In a satellite's recorder an endless pack of 6.35 mm tape lies on a one-flange reel, and nothing stops it from floating up in weightlessness. Design the guard above it, three a year. From the reel's axis, the pack runs from 28 to 39 mm radius, and its top is 12.2 mm above the deck. The innermost turn climbs the reel's conical hub, crosses over the pack between 190 and 260 degrees, and must do so untouched. The hub is about 24 mm in radius at the guard's height. Two M3 posts, 13 mm high, stand on a 47 mm radius at 65 and -45 degrees. The tape is thin polyester and marks easily.

A flat ring is all that is needed, so I cut it by laser from 1.52 mm 5052 sheet. Lying on the 13 mm posts, it stays 0.8 mm above the pack: close enough to hold the turns down, without rubbing.

The ring is 84 mm outside, 3 mm beyond the pack in radius. Its bore is 59 mm, which leaves about 5 mm round the hub for the climbing turn and uncovers only the innermost 1.5 mm of the pack. From 190 to 260 degrees the ring is cut away completely, so the tape can cross over and the guard can go on after the loop is threaded.

Two rounded ears, 8 mm wide, reach out to the posts and have 3.4 mm holes. After cutting, the piece is tumbled so that no edge can scratch the tape.

CAD program (FreeCAD, mm):

```python
"""Tape keeper. It stands over the pack, and is open where the tape crosses. The origin is on the reel's axis, at the keeper's underside, 13 mm above the deck."""

import FreeCAD as App
import Part
from FreeCAD import Vector

CLEAR = {2: 2.4, 3: 3.4, 4: 4.5, 5: 5.5, 6: 6.6, 8: 9}
REEL_D = 84
KEEPER_T = 1.52
KEEPER_BORE = 59
KEEPER_GAP = (190, 260)
KEEPER_POST_R = 47
KEEPER_POST_AZ = (65, -45)

ORIGIN = Vector(0, 0, 0)
Z = Vector(0, 0, 1)


def ear(az):
    """A round-ended ear, 8 mm wide, that reaches from the ring to its post."""
    r = KEEPER_POST_R
    a, b = Vector(r - 8, -4, 0), Vector(r, -4, 0)
    c, d = Vector(r, 4, 0), Vector(r - 8, 4, 0)
    wire = Part.Wire([
        Part.LineSegment(a, b).toShape(),
        Part.Arc(b, Vector(r + 4, 0, 0), c).toShape(),
        Part.LineSegment(c, d).toShape(),
        Part.LineSegment(d, a).toShape(),
    ])
    return Part.Face(wire).extrude(Vector(0, 0, KEEPER_T)).rotated(ORIGIN, Z, az)


def drill(az, d):
    hole = Part.makeCylinder(d / 2, KEEPER_T + 2, Vector(KEEPER_POST_R, 0, -1))
    return hole.rotated(ORIGIN, Z, az)


# The ring runs from the end of the gap round to its start
section = Part.Face(Part.makePolygon([
    Vector(KEEPER_BORE / 2, 0, 0),
    Vector(KEEPER_BORE / 2, 0, KEEPER_T),
    Vector(REEL_D / 2, 0, KEEPER_T),
    Vector(REEL_D / 2, 0, 0),
    Vector(KEEPER_BORE / 2, 0, 0),
]))
ring = section.revolve(ORIGIN, Z, 360 - (KEEPER_GAP[1] - KEEPER_GAP[0]))
ring = ring.rotated(ORIGIN, Z, KEEPER_GAP[1])

keeper = ring.multiFuse([ear(az) for az in KEEPER_POST_AZ]).removeSplitter()
for az in KEEPER_POST_AZ:
    keeper = keeper.cut(drill(az, CLEAR[3]))

result = keeper
Part.show(result)
```
